Carry the light of an LED on a circuit board to the front of a controller. Ten are used in each, so 200,000 a year, dropped in by hand from the front.

Measure from the front wall's outer face, going inward. There the wall has a seat 4.4 mm across and 1 mm deep. Behind it a bore of 3.0 mm runs on to 9 mm depth, where it has widened to 3.2 mm. The board's face is at 11.9 mm, and the LED on it is at most 1 mm high. A rubber keypad is bonded flat over the wall afterwards, so nothing may stand out of the seat. There is no load beyond handling.

Hand assembly asks for a piece that drops in and stops at the right depth. A head 4.2 mm across and 1 mm thick does that: it fills the seat flush, and the keypad then keeps it there without glue.

The shank is 2.8 mm at the head and tapers to 2.6 mm, so it slides into the 3.0 mm bore and leaves the mould easily. The whole pipe is 10.4 mm long. Its end stands 1.5 mm from the board, which leaves 0.5 mm over the tallest LED, close enough to catch most of its light.

Clear acrylic is injection moulded in a polished tool. Both end faces must stay clean for the light, so the mould parts under the head and the gate is on the head's rim.

The model, in CadQuery:

```python
"""Light pipe."""

import cadquery as cq

DRAFT = 1
PIPE_D, PIPE_L, PIPE_HEAD_D, PIPE_HEAD_H = 2.8, 10.4, 4.2, 1

result = (
    cq.Workplane("XY")
    .circle(PIPE_HEAD_D / 2)
    .extrude(PIPE_HEAD_H)
    .faces(">Z")
    .workplane()
    .circle(PIPE_D / 2)
    .extrude(PIPE_L - PIPE_HEAD_H, taper=0.6 * DRAFT)
)
```
